A suction pool cleaner has a dome on its head, and this part joins the dome to a tube that leads to the hose. Distances run along the tube's axis from the dome's centre, which lies 11 mm above that axis. The dome, of ASA, is a half sphere of 65 mm radius on a nearly straight round wall, which widens to 65.3 mm radius at its rim, 23 mm down the dome's own axis. That axis leans 26 degrees toward the hose from square to the tube. The dome has a 2.4 mm wall and a 58.6 mm hole round the tube's axis, and the hole's floor runs at 26 degrees to the tube. The tube enters as far as 60, is 56.1 mm across to 66 and 57.3 mm from 68 to 80, and carries a 2 mm O-ring at 63.4. Two opposite lugs on it, 10 mm wide and 60.6 mm across, lie between 68.7 and 72.3. It must turn 15 degrees each way, come out only at 30 degrees, and show when it is upright by two ledges 14 to 18 mm above the axis. A sprung bar on the tube locks it in notches on the dome, and must be pressed right down before the tube turns past their end stop to 30 degrees. The hose can pull with 150 N, in chlorinated water and sun. We need 30,000 a year.

The joint has to seal, turn and hold 150 N, outdoors, so it is one ASA moulding. Halves form the outside, and four slides form the saddle with its spigot, the bore and the two windows.

The body is 64.4 mm across. Its end is cut to the dome's sphere and the straight wall below it as a saddle, and a spigot fills the hole with 0.04 mm of play, so solvent cement holds on both. Small bevels lead the spigot in and take the cement's bead.

The bore is about 56.4 mm at the O-ring, which squeezes it by nearly a fifth, and steps to 57.6 mm as a guide. The lugs run in two windows 4 mm long, with 7.5 mm of neck behind them. They bear with 150 / (2 × 10 × 1.45) = 5 MPa. At the setting nearest the release, the entry slots take about a quarter of each lug, and it is still only 7 MPa. The slots lie at 30 degrees. Two curls on the outside line up with the tube's ledges when it is upright.

The part in build123d (millimetres):

```python
"""Neck. The tube's socket. Its saddle and its spigot are solvent-cemented to the dome over about 800 mm2.

z runs along the tube's axis toward the hose, from the point below the dome's centre, and x points up."""

import math
from build123d import *

AXIS_Z = 90.5  # the tube's axis in the product's frame; it cancels out here
LEAN = 26  # between tube and sole
WALL = 2.4
RIM_Z = 24
DOME_R, DOME_Z, DOME_OVER_AXIS = 65, 47, 11
TRIM = 15
NECK_END, NECK_R = 80, 32.2
OUTLET_R, OUTLET_Z, CEMENT = 29.3, 60.8, 0.04  # the neck's spigot in the dome, and its play
SEAL_BORE_R, GUIDE_BORE_R, BORE_STEP = 28.2, 28.8, 66.5
WINDOW_S, LUG_R, LUG_W, RELEASE = (68.5, 72.5), 30.3, 10, 30  # bayonet; it lets go at this angle, beyond the end stop on the dome
CURL, CURL_Y = ((-80, 14.5), (-70, 15.8, 20), (-61.5, 22.5, 1), (-63.4, 25.1, 1), (-71, 19.1, 17), (-80, 17.8)), 31
ALONG = Rot(0, -90, 0)  # lays a piece of the tube along -x
AXIS = Pos(0, 0, AXIS_Z)
TUBE = AXIS * ALONG
HEAD = Pos(0, 0, AXIS_Z + DOME_OVER_AXIS) * Rot(0, -LEAN, 0) * Pos(0, 0, -DOME_Z)
TUBE_ON_HEAD = HEAD.inverse() * TUBE
SIDE = Plane.XZ.location  # lays a side view's z toward the near side


def tan(degrees):
    return math.tan(math.radians(degrees))


def polar(radius, degrees, x=0):
    return x + radius * math.cos(math.radians(degrees)), radius * math.sin(math.radians(degrees))


def turns(corners):
    """For each corner: its place, its radius, the ways in and out, and the angle by which the outline turns left there."""
    points = [Vector(*corner[:2]) for corner in corners]
    for k, corner in enumerate(corners):
        a, b = (points[k] - points[k - 1]).normalized(), (points[(k + 1) % len(points)] - points[k]).normalized()
        yield points[k], corner[2] if len(corner) > 2 else 0, a, b, math.atan2(a.cross(b).Z, a.dot(b))


def inset(corners, by, least=0.4):
    """The corners of an anticlockwise outline, moved inward."""
    moved = []
    for point, radius, a, b, turn in turns(corners):
        point += Vector(-a.Y - b.Y, a.X + b.X) * (by / (1 + a.dot(b)))
        moved.append((point.X, point.Y, radius and max(radius - math.copysign(1, turn) * by, least)))
    return moved


def outline(corners):
    """A closed wire through corners (x, y) or (x, y, radius)."""
    rows, edges = list(turns(corners)), []
    legs = [radius * math.tan(abs(turn) / 2) for _, radius, _, _, turn in rows]
    for k in range(len(rows)):  # where two radii would overlap, the longer gives way
        over = legs[k] + legs[k - 1] + 0.05 - (rows[k][0] - rows[k - 1][0]).length
        if over > 0 and legs[k] + legs[k - 1]:
            legs[k if legs[k] > legs[k - 1] else k - 1] -= over
    bends = [(point - a * leg, point + b * leg, a) for (point, _, a, b, _), leg in zip(rows, legs)]
    for (start, end, way), following in zip(bends, bends[1:] + bends[:1]):
        if (end - start).length > 1e-6:
            edges.append(Edge.make_tangent_arc(start, way, end))
        edges.append(Edge.make_line(end, following[0]))
    return Wire(edges)


def oblong(x0, x1, y0, y1, radius=0):
    return (x0, y0, radius), (x1, y0, radius), (x1, y1, radius), (x0, y1, radius)


def revolved(corners, x=0):
    """A section (radius, z) turned about the z axis, which stands at x."""
    with BuildPart() as part:
        with BuildSketch(Plane.XZ):
            add(Face(outline(corners)))
        revolve(axis=Axis.Z)
    return Pos(x, 0) * part.part


def extruded(corners, start, end, plane=Plane.XY):
    with BuildPart() as part:
        with BuildSketch(plane.offset(min(start, end))):
            add(Face(outline(corners)))
        extrude(amount=abs(end - start), dir=plane.z_dir)
    return part.part


def drafted(corners, start, end, draft, both=False):
    """An outline at z = start that narrows by draft on its way to end; with both, to either side."""
    far = outline(inset(corners, abs(end - start) * tan(draft)))
    wires = [Pos(0, 0, start) * outline(corners), Pos(0, 0, end) * far]
    return Solid.make_loft([Pos(0, 0, 2 * start - end) * far] * both + wires, ruled=True)


def dome_blank(wall=0):
    radius, bottom = DOME_R - wall, RIM_Z - bool(wall)
    with BuildPart() as blank:
        with BuildSketch(Plane.XZ):
            with BuildLine():
                Polyline((0, DOME_Z + radius), (0, bottom), (radius + 0.3, bottom), (radius, DOME_Z))
                RadiusArc((radius, DOME_Z), (0, DOME_Z + radius), -radius)
            make_face()
        revolve(axis=Axis.Z)
    return blank.part


def dome_outlet(play=0):
    """The way for the neck's spigot, in the head's frame: its roof runs along the tube, and its floor along the sole"""
    radius = OUTLET_R - play
    along_tube = revolved([(0, 45), (radius - 0.15, 45), (radius + 0.15, 66), (0, 66)])
    along_sole = revolved([(0, 30), (radius - 0.3, 30), (radius + 0.2, 70), (0, 70)])
    return TUBE_ON_HEAD * along_tube + Pos(0, 0, OUTLET_Z) * ALONG * (along_sole & extruded(oblong(-40, 12, -40, 40), 0, 80))


def bayonet_window(reach=36):
    """The upper of the neck's two windows; a lug meets its flank at the angle of release"""
    corner = math.degrees(math.asin(LUG_W / 2 / LUG_R))
    y0, y1 = polar(LUG_R, -TRIM - 2 - corner)[1], polar(LUG_R, RELEASE + corner)[1] + 0.05
    return Plane.YZ * drafted(oblong(y0, y1, *WINDOW_S), 20, reach, -0.6)


def neck_bore():
    with BuildPart() as bore:
        add(revolved([(0, 40), (SEAL_BORE_R - 0.15, 40), (SEAL_BORE_R + 0.05, BORE_STEP - 1), (GUIDE_BORE_R, BORE_STEP + 1), (GUIDE_BORE_R + 0.12, NECK_END - 0.3), (GUIDE_BORE_R + 0.4, NECK_END), (0, NECK_END)]))
        way_in = drafted(oblong(-NECK_R, NECK_R, -LUG_W / 2 - 0.3, LUG_W / 2 + 0.3), WINDOW_S[1] - 1, NECK_END + 1, -1)
        add(Rot(0, 0, RELEASE) * way_in & revolved([(0, BORE_STEP), (LUG_R + 0.2, BORE_STEP), (LUG_R + 0.35, NECK_END + 1), (0, NECK_END + 1)]))
    return bore.part


from_head = TUBE_ON_HEAD.inverse()
with BuildPart() as neck:
    add(revolved([(0, 45), (NECK_R, 45), (NECK_R, NECK_END, 0.8), (0, NECK_END)]))
    add(from_head * (dome_blank() - dome_outlet(CEMENT)), mode=Mode.SUBTRACT)
    add(from_head * dome_blank(WALL), mode=Mode.SUBTRACT)
    # A lead-in on the spigot, and a bevel that takes the cement's bead
    inside, outside = from_head * dome_blank(WALL - 0.1), from_head * dome_blank(-0.1)
    radius = lambda edge: math.hypot((edge @ 0.5).X, (edge @ 0.5).Y)
    chamfer([edge for edge in neck.edges() if radius(edge) > OUTLET_R - 0.3 and inside.is_inside(edge @ 0.5)], 0.5)
    chamfer([edge for edge in neck.edges() if radius(edge) > NECK_R - 0.05 and outside.is_inside(edge @ 0.5)], 0.3)
    # The tube's ledges curl up here; in line with them, the tube is upright
    add(ALONG.inverse() * SIDE * drafted(CURL, 0, CURL_Y, 0.6, both=True))
    add(neck_bore(), mode=Mode.SUBTRACT)
    with PolarLocations(0, 2):
        add(bayonet_window(), mode=Mode.SUBTRACT)

result = neck.part
```
